- Holds the output of a robot's shoulder joint to a plate on its column. Torque 28 N m, 54 N m at peak.
- Datum: joint axis and output face; z is positive toward the joint, and 0° points to the plate.
- Plate: its face is parallel to the axis, 53 away. Four M5 screws at ±10 and ±28, two Ø4 dowels at ±19, all at z = -3.5.
- Output flange: Ø60, 6 thick, with six M4 on Ø50 from 30° and a Ø3 dowel at radius 25, 180°. Screws come from outside.
- A ring on the turning arm starts at z = 6.5.
- The arm's Ø5 stop pin, at radius 34.5 with its tip at z = -0.5, sweeps from 90° to 240°. It must be stopped just past both ends, and no more than 1.7° past 90°, where the arm's elbow meets the column.
- A Ø5 cable runs from the plate's middle to the flange's centre.
- 100 a year.

The cheek turns the joint's torque into a moment on a flat joint, and hides cable and stop on the way. I mill it from 6061, 13 mm thick, which leaves 4 mm of metal on either side of the M5 threads in its edge. At peak the outermost of these screws carries about 0.5 kN.

It is round about the axis at R40 and tapers to 70 mm at the plate. A Ø60 recess, 3 mm deep, centres the flange. The inner face ends at z = 3, so the turning ring passes 3.5 mm away.

The stop is an arc groove, 5.8 mm wide and 4.5 mm deep. Its ends catch the pin 1.0° past 90° and 2.2° past 240°, with 54 / 0.0345 = 1.6 kN when the motor pushes at its peak. The pin bears on 5 x 3.5 mm, where 6061 yields at about 4.8 kN. An arm that runs into the stop at speed hits harder than the motor pushes, so the groove's ends must be checked for dents after such a blow. A channel 7 mm wide, open toward the joint, takes the cable to the centre and leaves 3 mm of metal behind it.

The part in OpenSCAD (millimetres):

```openscad
// Shoulder cheek.

$fn = 96;
FINE = 240;
eps = 0.01;

PITCH = 0.8;      // M5
CLEARANCE = 4.5;  // M4
LEAD_IN = 0.5;
FLANGE_D = 60;
FLANGE_SCREWS = [for (k = [0:5]) polar(25, 30 + 60 * k)];
FLANGE_DOWEL = polar(25, 180);
STOP_PIN = 5;
STOP_PIN_R = 34.5;
CHEEK_FACES = [-10, 3];
CHEEK_R = 40;
CABLE_WAY = 7;
CHANNEL_FLOOR = -7;
ARM_Y = -12;
SHOULDER_RANGE = [0, 150];
// degrees by which the groove outruns the pin's range, at 240 and at 90; the pin's play adds 0.7 to each
OVER_TRAVEL = 1.5;
SHOULDER_BACK_TRAVEL = 0.3;
MOUNT_FRONT = 41;
MOUNT_HALF = 35;
MOUNT_CHEEK_SCREWS = [-28, -10, 10, 28];
MOUNT_CHEEK_DOWELS = [-19, 19];

reach = MOUNT_FRONT - ARM_Y;
inner = CHEEK_FACES[1];
middle = (CHEEK_FACES[0] + CHEEK_FACES[1]) / 2;

function polar(radius, angle) = radius * [cos(angle), sin(angle)];

module slot(a, b, width) {
    hull()
        for (p = [a, b])
            translate(p) circle(d = width);
}

module arc_slot(radius, start, end, width, steps = 100) {
    angles = [for (i = [0:steps]) start + (end - start) * i / steps];
    polygon(concat(
        [for (a = angles) polar(radius + width / 2, a)],
        [for (i = [steps:-1:0]) polar(radius - width / 2, angles[i])]
    ));
    for (a = [start, end])
        rotate(a) translate([radius, 0]) circle(d = width);
}

// One tool's outline of [diameter, depth], cutting down from z = 0.
module bored(outline) {
    rotate_extrude()
        polygon(concat(
            [[0, eps], [outline[0][0] / 2, eps]],
            [for (p = outline) [p[0] / 2, -p[1]]]
        ));
}

module tapped(size, depth) {
    core = size - PITCH;
    bottom = depth + 2 * PITCH;
    bored([[size, 0], [size, depth], [core, depth], [core, bottom], [0, bottom + 0.18 * core]]);
}

module reamed(d, depth) {
    bored([[d + 0.6, 0], [d, 0.3], [d, depth], [d - 0.2, depth],
           [d - 0.2, depth + 0.6], [0, depth + 0.6 + 0.18 * d]]);
}

// A bored H7 seat with a lead-in.
module seat(d, depth) {
    bored([[d + 2 * LEAD_IN, 0], [d, LEAD_IN], [d, depth], [0, depth]]);
}

// A round end about the joint's axis that tapers to half at reach.
module cheek_outline(reach, half) {
    hull() {
        circle(r = CHEEK_R, $fn = FINE);
        translate([reach - 1, -half]) square([1, 2 * half]);
    }
}

// What a cheek needs to take an output flange: its recess and dowel, a channel for the lead, and the stop pin's groove.
module flange_seat(stop_from, stop_to, reach) {
    translate([0, 0, inner]) seat(FLANGE_D, inner, $fn = FINE);
    translate([0, 0, CHANNEL_FLOOR])
        linear_extrude(inner - CHANNEL_FLOOR + eps)
            slot([-3, 0], [reach + eps, 0], CABLE_WAY);
    translate([0, 0, -1.5])
        linear_extrude(inner + 1.5 + eps)
            arc_slot(STOP_PIN_R, stop_from, stop_to, STOP_PIN + 0.8);
    translate(FLANGE_DOWEL) reamed(3, 5);
}

difference() {
    translate([0, 0, CHEEK_FACES[0]])
        linear_extrude(CHEEK_FACES[1] - CHEEK_FACES[0])
            cheek_outline(reach, MOUNT_HALF);

    flange_seat(90 + SHOULDER_RANGE[0] - SHOULDER_BACK_TRAVEL,
                90 + SHOULDER_RANGE[1] + OVER_TRAVEL, reach);

    for (p = FLANGE_SCREWS)
        translate([p[0], p[1], CHEEK_FACES[0] - eps])
            cylinder(d = CLEARANCE, h = -CHEEK_FACES[0] + 2 * eps);

    for (y = MOUNT_CHEEK_SCREWS)
        translate([reach, y, middle]) rotate([0, 90, 0]) tapped(5, 10);

    for (y = MOUNT_CHEEK_DOWELS)
        translate([reach, y, middle]) rotate([0, 90, 0]) reamed(4, 6);
}
```
